One arm should serve all four corners of a folding drone, 120,000 a year. It carries a motor 42 mm from its pivot.

x runs from the pivot to the rotor; heights are from the ground.
- **Hinge:** a post of 4.0 to 4.15 mm. The arm turns in a shoulder of 7.7 mm radius, between a rest at z 30.1 and a 9 mm collar at z 38.6.
- **Motor end:** a light ring, 19.3 mm across, stands on the arm at z 46 with its rim at z 49. The motor above it is bolted from below by three M2 screws on a 10 mm circle, one of them at x 47. A light board 18.4 mm across lies against the underside at z 44.8, with lamps at (3.5, ±6.1) from the rotor's axis.
- **Below:** two lids, 1.6 mm thick, close it flush at z 30.3 with 1.4 mm screws at x 12 and 26, whose wells in the lids rise to z 32.9. The outer lid also plugs into the motor end up to z 39.3, with a round spigot that tapers from 19.6 to 19.4 mm across.
- **Wires:** three of 0.9 mm and two of 0.6 mm run from the motor end into the body, past the post. The motor's three come down through a slot in the light ring at x 34.8, 2.2 mm along x and 4.2 mm across.

Folded, neighbouring rotor axes stand 23 mm apart. A landing lifts the arm with 21 N at x 49.7.

Because the arm is symmetrical about its own length, one ABS moulding fits left, right, front and rear. It is a channel open below, so the mould pulls straight and the wires are simply laid in.

The beam is 11 mm wide and 8.3 mm high, with 1.2 mm walls. A landing bends it where it leaves the shoulder, about 8 mm from the pivot: 21 × 41.7 = 876 N mm. With I ≈ 200 mm⁴ and 5.3 mm to the edge, that is 23 MPa, against some 40 for ABS. Nearer the pivot the top is 2.2 mm thick, because the wall behind the eye is cut away below z 36.4 to let the wires out. The lifted arm bears on the collar's edge, 4.5 mm from the pivot, and is stressed a little more there: 21 × 45.2 = 949 N mm, which with I ≈ 212 mm⁴ and 5.6 mm to the edge is 25 MPa. The opening's lips are blunted where the wires bend.

The eye has a 4.25 mm bore. The pod is 22 mm across, which leaves 1 mm to its folded neighbour. Its 1.2 mm floor is pierced for screws, wires and the two lamps. Two bosses under the top take the lids' screws.

The model, in CadQuery:

```python
"""Arm."""

import math
import cadquery as cq

BOSS_DRAFT = 0.6
SHUT_OFF = 3  # lean of a window's edges, where the mould's halves shut on each other
INSIDE_R = 0.6
ARM_L = 42  # pivot to rotor
ARM_Z = (30.3, 38.6)
ARM_W, ARM_WALL, ARM_TOP = 11, 1.2, 1.2
EYE_BORE = 4.25
EYE_D = 6.2
ROOT_WINDOW_X, ROOT_WINDOW_Z = -3.3, 36.4  # the wires leave the arm here
ROOT_LIPS = [(-4, 3.9), (-1.5, 3)]  # this line blunts the window's lips, round which the wires bend
ROOT_THICK_X = 8  # up to here the arm's top comes down to the window
POD_R, POD_TOP = 11, 49
POD_FLOOR = (44.8, 46)
POD_BORE, POD_FILLET = 9.75, 0.5
COVER_T = 1.6
COVER_SCREWS = (12, 26)
COVER_WELL_TOP = 32.9
MOTOR_BOLT_R = 5
POD_LED_R = 7
POD_WIRE_X = -7.2
PILOT = 1.1
BOSS = 3.3
MOTOR_BOLTS = [(MOTOR_BOLT_R * math.cos(a), MOTOR_BOLT_R * math.sin(a)) for a in (0, 2 * math.pi / 3, -2 * math.pi / 3)]
POD_LEDS = [(POD_LED_R / 2, s * POD_LED_R * math.sqrt(3) / 2) for s in (-1, 1)]


def tan(degrees):
    return math.tan(math.radians(degrees))


def peg(at, d, root, tip):
    """A round boss, or the pin that forms a hole, along z from root to tip; d is its diameter at the tip."""
    h = abs(tip - root)
    direction = cq.Vector(0, 0, math.copysign(1, tip - root))
    return cq.Solid.makeCone(d / 2 + h * tan(BOSS_DRAFT), d / 2, h, cq.Vector(at[0], at[1], root), direction)


def pilot(at, d, mouth, floor):
    """The cored hole for a thread-forming screw; d is its diameter half way down."""
    return peg(at, d - abs(floor - mouth) * tan(BOSS_DRAFT), mouth, floor)


def pad(xs, width, root, tip, draft=BOSS_DRAFT):
    """A rectangular pocket along z from root to tip, with its sizes at the tip."""
    h = abs(tip - root)
    grow = h * tan(draft)
    plane = cq.Plane(origin=(sum(xs) / 2, 0, root), xDir=(1, 0, 0), normal=(0, 0, math.copysign(1, tip - root)))
    return cq.Workplane(plane).rect(xs[1] - xs[0] + 2 * grow, width + 2 * grow).extrude(h, taper=draft)


def beam(inset, z0, z1):
    """The arm's beam with its round root, from z0 up."""
    width = ARM_W - 2 * inset - 2 * (z0 - ARM_Z[0]) * tan(1)
    return cq.Workplane("XY", origin=(ARM_L / 2, 0, z0)).slot2D(ARM_L + width, width).extrude(z1 - z0, taper=1)


def pod_room(mouth, floor):
    """The pod's bore above or below its floor."""
    return (
        cq.Workplane(obj=peg(pod, 2 * POD_BORE, mouth, floor))
        .edges(">Z" if floor > mouth else "<Z")
        .fillet(POD_FILLET)
    )


pod, under, ceiling = (ARM_L, 0), ARM_Z[0], ARM_Z[1] - ARM_TOP

lips = (
    cq.Workplane("XY", origin=(0, 0, under))
    .polyline([(x, -y) for x, y in ROOT_LIPS] + ROOT_LIPS[::-1])
    .close()
    .extrude(ROOT_WINDOW_Z - under, taper=SHUT_OFF)
)
channel = (
    beam(ARM_WALL, under - 1, ceiling)
    .cut(pad((-ARM_W, ROOT_THICK_X), ARM_W, ARM_Z[1], ROOT_WINDOW_Z))
    .edges()
    .filter(lambda e: e.BoundingBox().zmin > ROOT_WINDOW_Z - 0.1 and abs(e.Center().x - ROOT_THICK_X) > 0.5)
    .fillet(INSIDE_R)
    .union(lips)
)

arm = (
    beam(0, *ARM_Z)
    .faces(">Z")
    .edges()
    .fillet(0.5)
    .union(cq.Workplane(obj=peg(pod, 2 * (POD_R - (POD_TOP - under) * tan(BOSS_DRAFT)), under, POD_TOP)))
    .cut(channel)
    .cut(pod_room(under - 1, POD_FLOOR[0]))
    .cut(pod_room(POD_TOP, POD_FLOOR[1]))
    .cut(pad((-ARM_W, ROOT_WINDOW_X), ARM_W + 2, under - 1, ROOT_WINDOW_Z, SHUT_OFF))
)

# The eye, and the bosses of the cover's screws
arm = arm.union(cq.Workplane(obj=peg((0, 0), EYE_D, ceiling, under + COVER_T)))
for x in COVER_SCREWS:
    arm = arm.union(cq.Workplane(obj=peg((x, 0), BOSS, ceiling, COVER_WELL_TOP)))
    arm = arm.cut(cq.Workplane(obj=pilot((x, 0), PILOT, COVER_WELL_TOP, ceiling)))
arm = arm.cut(cq.Workplane(obj=peg((0, 0), EYE_BORE, ARM_Z[1], under + COVER_T)))
arm = arm.cut(
    cq.Workplane(obj=cq.Solid.makeCone(EYE_BORE / 2, EYE_BORE / 2 + 0.4, 0.4, cq.Vector(0, 0, ARM_Z[1] - 0.4)))
)

# The pod's floor is pierced for screws, wires and lamps
floor_t = POD_FLOOR[1] - POD_FLOOR[0]
pod_holes = (
    cq.Workplane("XY", origin=(ARM_L, 0, POD_FLOOR[0]))
    .circle(4.6 / 2)
    .pushPoints(MOTOR_BOLTS)
    .circle(2.2 / 2)
    .pushPoints(POD_LEDS)
    .circle(4 / 2)
    .extrude(floor_t)
)
wire_hole = (
    cq.Workplane("XY", origin=(ARM_L + POD_WIRE_X, 0, POD_FLOOR[0]))
    .box(2.2, 4.2, floor_t, centered=(True, True, False))
    .edges("|Z")
    .fillet(0.9)
)
result = arm.cut(pod_holes).cut(wire_hole)
```
